- Job: hold a 2 mm steel deck above a 4 mm steel base plate in a delivery robot, and pass on the pull when someone leans on the tower above.
- Faces to span: base plate top at z = 0, deck underside at z = 107 mm.
- Below: an M8 x 16 screw comes up through the base plate.
- Above: an M8 screw or stud reaches up to 14 mm below the deck's underside.
- Pull: 300 N along the axis at worst.
- Room: a circle 18 mm across, with electronics beside it.
- Dry, indoors, with vibration from sills.
- 12,000 a year.

This is a spacer with a thread in each end, so I start from bar that already has spanner flats: 14 mm hexagon, sawn, faced to 107 mm and tapped. It measures 16.2 mm over the corners and fits the 18 mm circle. The thinnest wall outside the M8 thread is (14 − 8) / 2 = 3 mm.

Each end is threaded 16 mm deep and drilled to 20. The upper screw reaches in 14 mm and the lower one 16 − 4 = 12 mm, so neither bottoms before it clamps.

The 300 N pull is small: over the M8 screw's 36.6 mm² it is 8 MPa. Free-cutting steel is chosen for quick tapping at 12,000 a year, and zinc plating is enough indoors. Both ends are alike, so it can't be fitted upside down.

The part in CadQuery (millimetres):

```python
"""Standoff."""

import math
import cadquery as cq

CHASSIS_T = 4
SHEET_T = 2
CASTER_H = 100
PLATFORM_Z = CASTER_H + CHASSIS_T
DECK_Z = 213
DECK_UNDER = DECK_Z - SHEET_T
HEX_AF = 14
THREAD_DEPTH = 16


def slope(degrees):
    return math.tan(math.radians(degrees))


def tapped(d, depth, drilled):
    """A blind thread, and the drill's hole and point beyond it."""
    core = TAP_DRILL[d]
    return (
        cq.Workplane("XZ")
        .polyline([
            (0, 0),
            (d / 2, 0),
            (d / 2, depth),
            (core / 2, depth),
            (core / 2, drilled),
            (0, drilled + core / 2 / slope(59)),
        ])
        .close()
        .revolve(360, (0, 0), (0, 1))
    )


TAP_DRILL = {3: 2.5, 4: 3.3, 5: 4.2, 6: 5, 8: 6.8}
PILLAR_THREAD = (THREAD_DEPTH, THREAD_DEPTH + 4)
STANDOFF_L = DECK_UNDER - PLATFORM_Z
HEX_CORNERS = HEX_AF / math.cos(math.radians(30))

thread = tapped(8, *PILLAR_THREAD)

standoff = (
    cq.Workplane("XY")
    .polygon(6, HEX_CORNERS)
    .extrude(STANDOFF_L)
    .cut(thread)
    .cut(thread.mirror("XY", (0, 0, STANDOFF_L / 2)))
)

result = standoff
```
